This is the left end wall of a saw's electrical box, and most of the operator's fittings sit in it. 120 a year.

Datum: lower front corner, seen from outside; first number rearward, second up. The wall covers the box's open end, 186 wide and 387 high, and is welded to the box's back, roof and floor, and along its rear edge to the frame that carries the lid. The bend between back and roof has a 4 mm outer radius.

Fittings:
- 22 mm barrels: meter (26, 296), key switch (105, 300), stop button (105, 230), charge port (26, 157).
- Rotary switch, 41 mm body, at (26, 230), four M4 screws on 40 x 40.
- Pump socket, 41 mm body, at (104, 153), four M4 on 38 x 50.
- Power inlet, 68 mm body, at (72, 60), four M5 on 80 x 80. A separate plate stiffens the wall there against tugs on the cable.

All screws go in from outside, and the box must keep out spray.

Everything on this wall is a hole at a fixed place, so a flat laser-cut blank does the whole job: 2 mm DC01, 186 x 387 mm, with a 4 mm radius at the upper front corner to follow the box's bend. It has no flanges, since the seams to back, roof, floor and lid frame stiffen its edges and keep water out.

The barrels get 22.5 mm holes, the two 41 mm bodies 42 mm and the inlet 72 mm. A 2 mm sheet is too thin to tap, and loose nuts would have to be held inside the box while the screws are driven. Clinch nuts solve both: eight M4 in 5.4 mm holes and four M5 in 6.4 mm, pressed in from the back.

The rotary switch sits tight against the front. At (26, 230) its front nuts would stand 6 mm from the edge. That is too near: an M4 clinch nut wants about 7 mm, or the edge bulges and the nut holds poorly, and its 7.9 mm body would clear the box's 2 mm back by only 0.05 mm. So the switch's opening and its four nut holes lie 1 mm further rearward, which puts the switch at (27, 230). The front nuts then stand 7 mm from the edge and clear the back by 1.05 mm, and the opening leaves 6 mm of sheet. This departs from the brief by 1 mm, which the lead engineer is asked to confirm. Powder coating follows the welding.

The model, in build123d:

```python
"""Control panel. x: rearward, y: into the box from the wall's outer face, z: up. The lower front corner lies at x = 408, z = 437."""

from build123d import *

PED_REAR = 400
POST_T = 8
SKIN = 2
BACK_X = PED_REAR + POST_T
BOX_FLOOR = 437
BOX_TOP = 824
BOX_REAR = 596
METER, KEY_SWITCH, CONTROL_SWITCH, STOP = (434, 733), (513, 737), (435, 667), (513, 667)  # the control switch's front nuts need 7 to the wall's edge
CHARGE_PORT, SOCKET, INLET = (434, 594), (512, 590), (480, 497)
CONTROL_SWITCH_HOLES, SOCKET_HOLES, INLET_HOLES = (40, 40), (38, 50), (80, 80)
CUT = Mode.SUBTRACT


def corners(centre, spacing):
    return sorted({(centre[0] + i * spacing[0] / 2, centre[1] + j * spacing[1] / 2) for i in (-1, 1) for j in (-1, 1)})


def rod_y(d, y0, y1, mode=Mode.ADD, at=((0, 0),)):
    with Locations(*[(x, (y0 + y1) / 2, z) for x, z in at]):
        Cylinder(d / 2, abs(y1 - y0), rotation=(90, 0, 0), mode=mode)


def block(x0, x1, y0, y1, z0, z1, mode=Mode.ADD):
    with Locations(((x0 + x1) / 2, (y0 + y1) / 2, (z0 + z1) / 2)):
        Box(abs(x1 - x0), abs(y1 - y0), abs(z1 - z0), mode=mode)


def outline(*points):
    """A polygon through (x, y) or (x, y, corner radius)."""
    turning = sum(a[0] * b[1] - b[0] * a[1] for a, b in zip(points, points[1:] + points[:1]))
    with BuildSketch() as shape:
        Polygon(*[p[:2] for p in (points if turning > 0 else points[::-1])], align=None)
        for x, y, radius in [p for p in points if len(p) > 2 and p[2]]:
            fillet(shape.vertices().sort_by_distance((x, y, 0))[0], radius)
    return shape.sketch


def across(section, y0, y1, mode=Mode.ADD):
    """Extrudes a section, drawn in x and z, from y0 to y1."""
    extrude(Plane.XZ.offset(-y0) * section, y1 - y0, dir=(0, 1, 0), mode=mode)


PANEL_M4 = corners(CONTROL_SWITCH, CONTROL_SWITCH_HOLES) + corners(SOCKET, SOCKET_HOLES)
ROUND_CONTROLS = [METER, KEY_SWITCH, STOP, CHARGE_PORT]
INLET_HOLE = 72
BARREL_HOLE = 22.5
CLINCH = {4: (5.4, 7.9), 5: (6.4, 8.7)}  # self-clinching nuts: shank and body
inward = 1
front = BACK_X
floor = BOX_FLOOR
openings = [(BARREL_HOLE, ROUND_CONTROLS), (42, [CONTROL_SWITCH, SOCKET]), (INLET_HOLE, [INLET]), (CLINCH[4][0], PANEL_M4), (CLINCH[5][0], corners(INLET, INLET_HOLES))]
windows = ()

with BuildPart() as wall:
    across(outline((front, floor), (BOX_REAR - SKIN, floor), (BOX_REAR - SKIN, BOX_TOP), (front, BOX_TOP, 2 * SKIN)), *sorted((0, inward * SKIN)))
    for d, at in openings:
        rod_y(d, -SKIN, SKIN, CUT, at)
    for (x, z), (width, height) in windows:
        block(x - width / 2, x + width / 2, -SKIN, SKIN, z - height / 2, z + height / 2, CUT)

result = wall.part
```
